A docking station empties a robot vacuum's bin by sucking the dust down through a port in the bin's floor. A rubber flap under the port opens for that and stays shut while the robot cleans. The rubber alone is too soft: the robot's own blower, at up to 25 kPa, would draw it up into the port. Design what stiffens it.

Datum: the port's centre.
- Port 28 mm across by 16 mm fore and aft.
- Flap 1 mm thick and 32 mm wide, from 15 mm behind the centre to 10 mm ahead. It is glued to the bin along its rear margin only and bends there.
- There is 2 mm of room below the flap.

It must not hinder the bending, and it meets dust and damp. 300,000 a year.

The stiffener has to bridge the port, so it must be larger than the hole and bear on the floor round it through the rubber. I make it 31 x 19 mm, 1.5 mm over the port's edge on every side, and glue it under the flap. Behind it 5.5 mm of bare rubber remains for the glue and the bend.

A flat piece needs no mould: it is die cut from 1 mm polycarbonate sheet, which damp doesn't harm. The 3 mm corners leave no sharp points at the rubber.

At 25 kPa the port sees 0.025 x 28 x 16 = 11 N. Taken as a strip across the 16 mm span, the plate is stressed to 0.75 x 0.025 x 16² / 1² = 4.8 MPa and bows by about 0.1 mm, so the flap stays flat on its seat. It uses half of the room below.

The part in build123d (millimetres):

```python
"""Flap plate. It spans the emptying port, so that the bin's vacuum cannot draw the flap in.

The port's centre is at x = 0, y = -38 here; forward is +y, and the plate's underside lies on z = 0.
"""

from build123d import *

MOUTH = (-36, 36, -6.5, 6)
INLET_Z = (46, 58.5)
OUTLET = (-37, 37, 38, 64)
FILTER = (82, 40, 7)
EMPTYING_PORT = (-14, 14, -46, -30)
GASKET_T, GASKET_GAP, MESH_T = 1.5, 1, 0.5  # foam, free and squeezed
CHAMBER_TOP = 68
EXHAUST_Y = (-141, -121)
SNOUT = (-138, -124, 30, 51)
FOAM_X = (-86, -76)
DECK_TOP = 25.5
CUT = Mode.SUBTRACT


def outline_of(points, radius=0):
    with BuildSketch() as sketch:
        face = Face(Wire.make_polygon([(*p, 0) for p in points]))
        add(face if face.normal_at().Z > 0 else -face)
        if radius:
            fillet(sketch.vertices(), radius)
    return sketch.sketch


def frame(x0, x1, y0, y1, radius=0):
    (x0, x1), (y0, y1) = sorted((x0, x1)), sorted((y0, y1))
    return outline_of([(x0, y0), (x1, y0), (x1, y1), (x0, y1)], radius)


def sheet_piece(outline, thickness, hole=None):
    with BuildPart() as piece:
        with BuildSketch():
            add(frame(*outline))
            if hole:
                add(frame(*hole), mode=CUT)
        extrude(amount=thickness, dir=(0, 0, 1))
    return piece.part


DIE_CUT = {
    "inlet flap": ((MOUTH[0] - 2, MOUTH[1] + 2, INLET_Z[0] - 2, INLET_Z[1] + 7, 3), 0.5, None),
    "emptying flap": ((EMPTYING_PORT[0] - 2, EMPTYING_PORT[1] + 2, EMPTYING_PORT[2] - 7, EMPTYING_PORT[3] + 2, 3), 1, None),
    "flap plate": ((EMPTYING_PORT[0] - 1.5, EMPTYING_PORT[1] + 1.5, EMPTYING_PORT[2] - 1.5, EMPTYING_PORT[3] + 1.5, 3), 1, None),
    "outlet gasket": ((OUTLET[0] - 6, OUTLET[1] + 6, OUTLET[2] - 6, OUTLET[3] + 6, 4), 1, (*OUTLET, 2)),
    "filter gasket": ((-FILTER[0] / 2, FILTER[0] / 2, 0, FILTER[1], 1), GASKET_T, (OUTLET[0] - 0.5, OUTLET[1] + 0.5, 3, FILTER[1] - 3, 1)),
    "mesh": ((1 - FILTER[0] / 2, FILTER[0] / 2 - 1, 1, FILTER[1] - 1, 1), MESH_T, None),
    "exhaust foam": ((EXHAUST_Y[0] - 0.3, EXHAUST_Y[1] + 0.3, DECK_TOP, CHAMBER_TOP - GASKET_T, 1), FOAM_X[1] - FOAM_X[0], None),
    "blower seal": ((EXHAUST_Y[0] - 0.6, EXHAUST_Y[1] + 0.6, DECK_TOP - 0.3, CHAMBER_TOP - GASKET_GAP, 0.5), 2, (SNOUT[0] + 0.4, SNOUT[1] - 0.4, SNOUT[2] + 0.4, SNOUT[3] - 0.4, 1)),
    "battery pad": ((-60, 44, -14, 14, 3), 1.8, None),
}

result = sheet_piece(*DIE_CUT["flap plate"])
```
